A flat belt, 160 wide and 2 thick, is driven and kept on track by this drum, with up to 12 N m from its shaft. The shaft is 23.97 mm in diameter and has two flats on the same side, each 14 long and 11 mm from the axis, centred 70 mm each side of the belt's middle; the steel bed on which the belt slides has its top 40 mm above the shaft's axis, and the bearing housings leave 188 mm between them. Make it for a dry packing hall, 40 a year, and so that it can be taken off the shaft again.

The bed's height sets the diameter: 80 mm brings the drum's top level with it, so the belt leaves the bed without a step. At 176 long the drum overlaps the belt by 8 mm each side and keeps 6 mm from each housing.

It is turned from 6061 bar, drilled and reamed through at 24, and anodised. Solid aluminium weighs about 2.2 kg, and needs no welded end discs. The middle third is cylindrical and the ends taper to 79.2; this crown draws the belt back to the centre.

Two M8 holes, 70 mm out from the middle, take set screws that press on the shaft's flats. A 20 mm screw ends 31 mm from the axis, well below the surface on which the belt runs. Peak torque is 12/0.012 = 1 kN at the shaft's surface, shared by two screws. Chamfers at the bore help the shaft in.

CAD program (OpenSCAD, mm):

```openscad
// Head drum.

$fn = 180;

HEAD_D = 80;
ROLLER_W = 176;
HEAD_SEAT = 24;
CROWN = 0.8;
DRUM_SCREW = 8;
DRUM_SCREW_Z = 70;
DRUM_FLAT = 11;
HEAD_DRUM = [
    [HEAD_SEAT, -ROLLER_W / 2, 0.5],
    [HEAD_D - CROWN, -ROLLER_W / 2, 1],
    [HEAD_D, -ROLLER_W / 6],
    [HEAD_D, ROLLER_W / 6],
    [HEAD_D - CROWN, ROLLER_W / 2, 1],
    [HEAD_SEAT, ROLLER_W / 2, 0.5]
];

// Point at the given distance from a on the way to b.
function toward(a, b, distance) = a + distance * (b - a) / norm(b - a);

// Half section of a turned piece. Each corner is [diameter, z] or [diameter, z, chamfer].
module half_section(profile) {
    n = len(profile);
    corners = [for (p = profile) [p[0] / 2, p[1]]];
    polygon([
        for (k = [0 : n - 1])
            if (len(profile[k]) == 3)
                for (step = [-1, 1])
                    toward(corners[k], corners[(k + step + n) % n], profile[k][2])
            else
                corners[k]
    ]);
}

difference() {
    rotate_extrude() half_section(HEAD_DRUM);

    // Tapped holes, from the rim into the bore
    for (s = [-1, 1])
        translate([HEAD_D / 2, 0, s * DRUM_SCREW_Z])
            rotate([0, -90, 0])
                cylinder(d = DRUM_SCREW, h = HEAD_D / 2 - DRUM_FLAT);
}
```
